- Last mechanical stop of a robot's elbow, hit from either side if control fails. It should be the part that gives way, and be cheap to replace from outside.
- Datum: mouth of its slot in the elbow housing. The slot is 26.3 mm wide and 70.5 long, with R9.5 end corners and M6 threads 17.5 and 52.5 mm in.
- Beyond the mouth it reaches into a track in the upper arm. The stop lugs begin 30 mm out and the track's floor is 60 mm out.
- Radial room in the track: 15 mm from the slot's floor. Sideways room to bend: 24 mm each way.
- Rubber-like half-round pads, 12 wide, 6 high and 18 long, are glued to both edges where it meets the lugs.
- Drive at peak, with the weight of the loaded forearm: 820 N m at 97 mm radius, or 8.5 kN. Slot and lugs are cast aluminium; keep them below 20 kN.
- 400 a year.

It must carry 8.5 kN and yet bend well before 20 kN, so I want a steel with a known yield point and plenty of stretch. S355 plate, 12 mm thick, laser-cut and left soft, does that.

The tongue is 48 mm long, so it overlaps the lugs by 18 mm, the length of a pad. It tapers from 18 mm at the root to 12 at the tip, so that it bends along its length and not at one line. The root is fully plastic at 12 × 18² / 4 × 355 = 345 N m. The pad's middle is 35 mm away, so that means about 10 kN. The surface starts to yield near 6.6 kN, so the full 8.5 kN leaves a slight set.

The 26 mm head fits the slot with 0.15 mm a side. The slot's walls take the blow, and two M6 screws only hold the dog in. R6 fillets ease the step from tongue to head.

The part in CadQuery (millimetres):

```python
"""Small stop dog."""

import cadquery as cq

CLEARANCE = {3: 3.4, 4: 4.5, 5: 5.5, 6: 6.6, 8: 9, 10: 11, 12: 13.5, 16: 18}

DOG_THICK = 12
DOG_NECK = 4
SLOT_CORNER = 9.5
STOP_PAD_LENGTH = 18


def make_dog(head, root, tip, seat, tongue, screw):
    """Cut from plate. Its head runs along +y from the slot's mouth, and its tongue, which tapers so as to bend all along, the other way."""
    # head, root, tip: the widths of head, root and tip
    # seat, tongue: the lengths of head and tongue
    edge = [(tip / 2, -tongue), (tip / 2, STOP_PAD_LENGTH - tongue), (root / 2, -DOG_NECK), (head / 2, 0), (head / 2, seat)]
    return (
        cq.Workplane("XY")
        .polyline(edge + [(-x, y) for x, y in edge[::-1]])
        .close()
        .extrude(DOG_THICK)
        .edges("|Z")
        .filter(lambda e: abs(e.Center().y + DOG_NECK) < 0.01)
        .fillet(DOG_THICK / 2)
        .edges("|Z and >Y")
        .fillet(SLOT_CORNER)
        .faces(">Z")
        .workplane(origin=(0, 0, DOG_THICK))
        .pushPoints([(0, seat * k / 4) for k in (1, 3)])
        .hole(CLEARANCE[screw])
    )


result = make_dog(26, 18, 12, 70, 48, 6)  # bends at 345 N m: 10 to 13 kN
```
